The tray carries everything in a slide-in backup battery and forms most of its shell. Datum: middle of the lower front edge; x right, y back, z up, in mm.

- Bay: steel, 81 wide, 32 high. The shell screens interference; air passes front to rear.
- Front: 3 mm bezel screws at x ±29, z 24; a bezel claw 4.5 x 5.6 at z 9.6 slides 2 right to end at x 31.7; light guides at x -18, -9.8, -1.6, z 6.6.
- Rear face at y 385: connector 40 x 10 at z 18.5 on 4 mm shoulders at x ±29, z 20, all floating 0.8.
- Floor: standoffs with 4.2 shanks at x ±31.5, y 32.5, 146, 364; service access at x -5, y 47.
- Sides: M3 cover screws at y 37.5, 192, 373.5, z 18 hold the cover's 1 mm flanges, which lie inside the walls at x ±36.9 to ±37.9; four contact fingers 3 wide, 6.5 apart from z 5, pass out between y 7 and 15.5; their strip is welded inside each wall, set by 2.5 mm jig holes at y 20.5, z 6.75, 14.75, 22.75.
- Plug force 150 N, or 480 N if blocked.

20,000 a year.

Screening and a 480 N abuse load call for metal, and 20,000 a year pays for a progressive die. I choose galvanised sheet 1 mm thick, bent to a 1 mm inside radius.

At 80 mm wide the shell has only 0.5 mm a side, so six dimples 1 mm deep sink the screw heads. The front wall folds up and then back as a 16.5 mm collar. Welded to the side walls, it carries the bezel's pull.

The rear wall alone would bend under the plug force. Two cheeks fold forward from it and take the rear side screws, which lead the load into the side walls.

Air enters by 24 holes of 4 mm and leaves by 11 slots of 4 x 6. The connector's window and shoulder holes are 1.6 mm oversize for its float. Windows 9.5 x 4 let the fingers through.

CAD program (FreeCAD, mm):

```python
"""Tray."""

import math

import FreeCAD as App
import Part
from FreeCAD import Vector

WIDTH, HEIGHT, LENGTH = 80, 30, 385
HALF = WIDTH / 2
SHEET, BEND_R = 1, 1
BEND_ZONE = SHEET + BEND_R
CEILING = HEIGHT - SHEET
UNDER_COVER = CEILING - 0.3
SEAM = 0.05
SCREWED_PLAY = 0.1
COLLAR_Y, COVER_Y, WALL_STEP_Y, WALL_Z = 16.5, 17, 51, 24
WALL_FRONT, WALL_TOP, WALL_REAR, RELIEF = SHEET + SEAM, CEILING - SEAM, LENGTH + 3, 3
FINGER_Z = [5 + 6.5 * i for i in range(4)]
FINGERS_MID = sum(FINGER_Z) / len(FINGER_Z)
WINDOW_Y, WINDOW = 11.25, (9.5, 4)
JIG_Y, JIG_D = 20.5, 2.5
JIG_Z = [FINGERS_MID + 8 * i for i in (-1, 0, 1)]
BEND_SLOT_Y, BEND_SLOT_L = 24.5, 2.5
SCREW_Y, SCREW_Z, DIMPLE_D, DIMPLE_HOLE = (37.5, 192, 373.5), 18, 6.2, 3.6  # flush heads on flat seats
M3_CLEAR = 3.4
CLINCH_D = 4.2
SERVICE_HOLE, SERVICE_D = (-5, 47), 6
POST_X, BOARD_POST_Y = 31.5, (32.5, 146)  # press-in standoffs, their flush heads
REAR_HALF, CHEEK_Y, CHEEK_Z = 34, SCREW_Y[-1] - 4.8, 7  # rear wall, with two cheeks for the rear side screws
AIR_D, AIR_PITCH = 4, 6  # air holes in both end walls
AIR_Z = [6.5 + AIR_PITCH * i for i in range(4)]
FRONT_AIR = [(AIR_PITCH * (i - 3.5), z) for i in range(8) for z in AIR_Z[1:]]
REAR_AIR, REAR_AIR_L = [(AIR_PITCH * i, 7) for i in range(-5, 6)], 6
FLOOR_MID, TOP_MID, WALL_MID = SHEET / 2, HEIGHT - SHEET / 2, HALF - SHEET / 2
JOGGLE_MID = WALL_MID - 2 * SHEET - SCREWED_PLAY
CHEEK_MID = JOGGLE_MID - SHEET - SCREWED_PLAY
TRAY_SIDE = [(0, FLOOR_MID), (WALL_MID, FLOOR_MID), (WALL_MID, HEIGHT)]
TRAY_FRONT = [(RELIEF, FLOOR_MID), (SHEET / 2, FLOOR_MID), (SHEET / 2, TOP_MID), (COLLAR_Y, TOP_MID)]
TRAY_REAR = [(LENGTH - RELIEF, FLOOR_MID), (LENGTH - SHEET / 2, FLOOR_MID), (LENGTH - SHEET / 2, UNDER_COVER)]
TRAY_CHEEK = [(0, LENGTH - SHEET / 2), (CHEEK_MID, LENGTH - SHEET / 2), (CHEEK_MID, CHEEK_Y)]
TRAY_WALL = [(RELIEF, RELIEF), (WALL_FRONT, RELIEF, 0.5), (WALL_FRONT, WALL_TOP, 2), (COVER_Y, WALL_TOP, 0.5),
             (COVER_Y, HEIGHT, 0.5), (WALL_STEP_Y, HEIGHT, 1), (WALL_STEP_Y, WALL_Z, 0.5), (WALL_REAR, WALL_Z, 3)]
LIGHT_X = [-9.8 + 8.2 * i for i in (-1, 0, 1)]
LED_Z, LED_HOLE = 6.6, 3
BEZEL_SCREWS = [(-29, 24), (29, 24)]
CLAW_X = 31.7
CLAW_Z = 9.6
CLAW = (4.5, 5.6)
CLAW_LIP = 2
CLAW_SLOT, CLAW_SLOT_X = (CLAW[0] + CLAW_LIP + 0.3, CLAW[1] + 0.3), CLAW_X - (CLAW[0] + CLAW_LIP) / 2
BLOCK_Y = 255
EAR_Y = BLOCK_Y - BOARD_POST_Y[1]
POSTS = [(s * POST_X, y) for y in (*BOARD_POST_Y, BLOCK_Y + EAR_Y) for s in (-1, 1)]
PLUG = (40, 10)
PLUG_Z = 18.5
PLUG_SCREWS = [(s * 29, 1.5) for s in (-1, 1)]  # above the axis, so that it fits only one way up
FLOAT = 0.8
SHOULDER_D = 4
PLUG_WINDOW = (PLUG[0] + 2 * FLOAT, PLUG[1] + 2 * FLOAT)
FLOAT_HOLE = SHOULDER_D + 2 * FLOAT


def outline(corners):
    """A face from square corners (x, y) or (x, y, radius)."""
    points = [Vector(x, y, 0) for x, y, *_ in corners]
    bends = []
    for i, (_, _, *rest) in enumerate(corners):
        radius = rest[0] if rest else 0
        corner = points[i]
        back = (points[i - 1] - corner).normalize() * radius
        ahead = (points[(i + 1) % len(points)] - corner).normalize() * radius
        middle = corner + (back + ahead) * (1 - math.sqrt(0.5))
        bends.append((radius, corner + back, middle, corner + ahead))
    edges = []
    for (radius, start, middle, end), following in zip(bends, bends[1:] + bends[:1]):
        if radius:
            edges.append(Part.Arc(start, middle, end).toShape())
        edges.append(Part.LineSegment(end, following[1]).toShape())
    return Part.Face(Part.Wire(edges))


def rounded_rectangle(x, y, width, height, radius):
    """A face with its middle at (x, y)."""
    return outline([(x + i * width / 2, y + j * height / 2, radius) for i, j in ((-1, -1), (1, -1), (1, 1), (-1, 1))])


def slot(start, end, width):
    """A face with round ends about two points."""
    a, b = Vector(*start, 0), Vector(*end, 0)
    along = (b - a).normalize() * (width / 2)
    side = Vector(-along.y, along.x, 0)
    return Part.Face(Part.Wire([
        Part.LineSegment(a - side, b - side).toShape(),
        Part.Arc(b - side, b + along, b + side).toShape(),
        Part.LineSegment(b + side, a + side).toShape(),
        Part.Arc(a + side, a - along, a - side).toShape(),
    ]))


def mirrored(half):
    """The right half of a row of corners with its left half before it."""
    return [(-x, *rest) for x, *rest in reversed(half)] + list(half)


def bent(line, thickness=SHEET, radius=BEND_R):
    """The section of a sheet that is bent squarely along its middle line."""
    points = [Vector(x, y, 0) for x, y in line]
    rims = []
    for side in (thickness / 2, -thickness / 2):
        across = [Vector(a.y - b.y, b.x - a.x, 0).normalize() * side for a, b in zip(points, points[1:])]
        start, end = points[0] + across[0], points[-1] + across[-1]
        rim = [(start.x, start.y)]
        for point, before, after in zip(points[1:], across, across[1:]):
            corner = point + before + after
            inside = before.cross(after).z * side > 0
            rim.append((corner.x, corner.y, radius if inside else radius + thickness))
        rim.append((end.x, end.y))
        rims.append(rim)
    return outline(rims[0] + rims[1][::-1])


def at_x(face, x):
    """A (y, z) profile, moved from the XY plane to x."""
    return face.rotated(Vector(0, 0, 0), Vector(1, 1, 1), 120).translated(Vector(x, 0, 0))


def at_y(face, y):
    """An (x, z) profile, moved from the XY plane to y."""
    return face.rotated(Vector(0, 0, 0), Vector(1, 0, 0), 90).translated(Vector(0, y, 0))


def hole_y(diameter, x, y, z):
    """A round hole through a sheet that starts at y."""
    return Part.makeCylinder(diameter / 2, SHEET, Vector(x, y, z), Vector(0, 1, 0))


def side_screws(x, places=SCREW_Y):
    """A point and the outward direction at each side screw, x from the middle."""
    return [(Vector(s * x, y, SCREW_Z), Vector(s, 0, 0)) for s in (1, -1) for y in places]


# Floor and side walls
tray = at_y(bent(mirrored(TRAY_SIDE[1:])), 0).extrude(Vector(0, WALL_REAR, 0))
wall = outline([(RELIEF, 0), *TRAY_WALL, (WALL_REAR, 0)])
tray = tray.common(at_x(wall, -WIDTH).extrude(Vector(2 * WIDTH, 0, 0)))
openings = [at_x(rounded_rectangle(WINDOW_Y, z, *WINDOW, 0.5), -WIDTH).extrude(Vector(2 * WIDTH, 0, 0))
            for z in FINGER_Z]
openings += [Part.makeCylinder(JIG_D / 2, 2 * WIDTH, Vector(-WIDTH, JIG_Y, z), Vector(1, 0, 0)) for z in JIG_Z]
openings.append(Part.makeBox(WIDTH - 2 * BEND_ZONE, 4 * RELIEF, BEND_ZONE,
                             Vector(-HALF + BEND_ZONE, LENGTH - RELIEF, 0)))
openings += [Part.makeBox(2 * BEND_ZONE, BEND_SLOT_L, BEND_ZONE,
                          Vector(s * HALF - BEND_ZONE, BEND_SLOT_Y - BEND_SLOT_L / 2, 0)) for s in (-1, 1)]
tray = tray.cut(openings)

# Front shield and collar; a laser weld to each side wall carries the bezel's pull, drawn without its bead
front = at_x(bent(TRAY_FRONT), -HALF).extrude(Vector(WIDTH, 0, 0))
openings = [Part.makeBox(2 * RELIEF, 2 * RELIEF, 2 * RELIEF, Vector(s * HALF - RELIEF, -RELIEF, -RELIEF))
            for s in (-1, 1)]
openings += [hole_y(AIR_D, x, 0, z) for x, z in FRONT_AIR]
openings += [hole_y(M3_CLEAR, x, 0, z) for x, z in BEZEL_SCREWS]
profiles = [slot((x - CLAW_LIP, LED_Z), (x, LED_Z), LED_HOLE) for x in LIGHT_X]
profiles.append(rounded_rectangle(CLAW_SLOT_X, CLAW_Z, *CLAW_SLOT, 0.5))
openings += [at_y(profile, 0).extrude(Vector(0, SHEET, 0)) for profile in profiles]
front = front.cut(openings)

# Rear wall; its cheeks lead the mating force into the rear side screws
rear = at_x(bent(TRAY_REAR), -REAR_HALF).extrude(Vector(2 * REAR_HALF, 0, 0))
cheeks = bent(mirrored(TRAY_CHEEK[1:])).translated(Vector(0, 0, CHEEK_Z))
rear = rear.fuse(cheeks.extrude(Vector(0, 0, UNDER_COVER - CHEEK_Z))).removeSplitter()
openings = [Part.makeCylinder(CLINCH_D / 2, SHEET, point, outward)
            for point, outward in side_screws(CHEEK_MID - SHEET / 2, SCREW_Y[-1:])]
reach = (REAR_AIR_L - AIR_D) / 2
profiles = [slot((x, z - reach), (x, z + reach), AIR_D) for x, z in REAR_AIR]
profiles.append(rounded_rectangle(0, PLUG_Z, *PLUG_WINDOW, 2))
openings += [at_y(profile, LENGTH - SHEET).extrude(Vector(0, SHEET, 0)) for profile in profiles]
openings += [hole_y(FLOAT_HOLE, x, LENGTH - SHEET, PLUG_Z + z) for x, z in PLUG_SCREWS]
rear = rear.cut(openings)

tray = tray.multiFuse([front, rear]).removeSplitter()

# Dimples that sink the side screws
dimples = [Part.makeCone(DIMPLE_D / 2, DIMPLE_D / 2 + SHEET, SHEET, point, outward)
           for point, outward in side_screws(HALF - 2 * SHEET)]
tray = tray.multiFuse(dimples).removeSplitter()
tray = tray.cut([Part.makeCone(DIMPLE_D / 2, DIMPLE_D / 2 + SHEET, SHEET, point, outward)
                 for point, outward in side_screws(HALF - SHEET)])
openings = [Part.makeCylinder(DIMPLE_HOLE / 2, SHEET, point, outward)
            for point, outward in side_screws(HALF - 2 * SHEET)]
openings += [Part.makeCylinder(CLINCH_D / 2, SHEET, Vector(x, y, 0)) for x, y in POSTS]
openings.append(Part.makeCylinder(SERVICE_D / 2, SHEET, Vector(*SERVICE_HOLE, 0)))
tray = tray.cut(openings)

result = tray.removeSplitter()
Part.show(result)
```
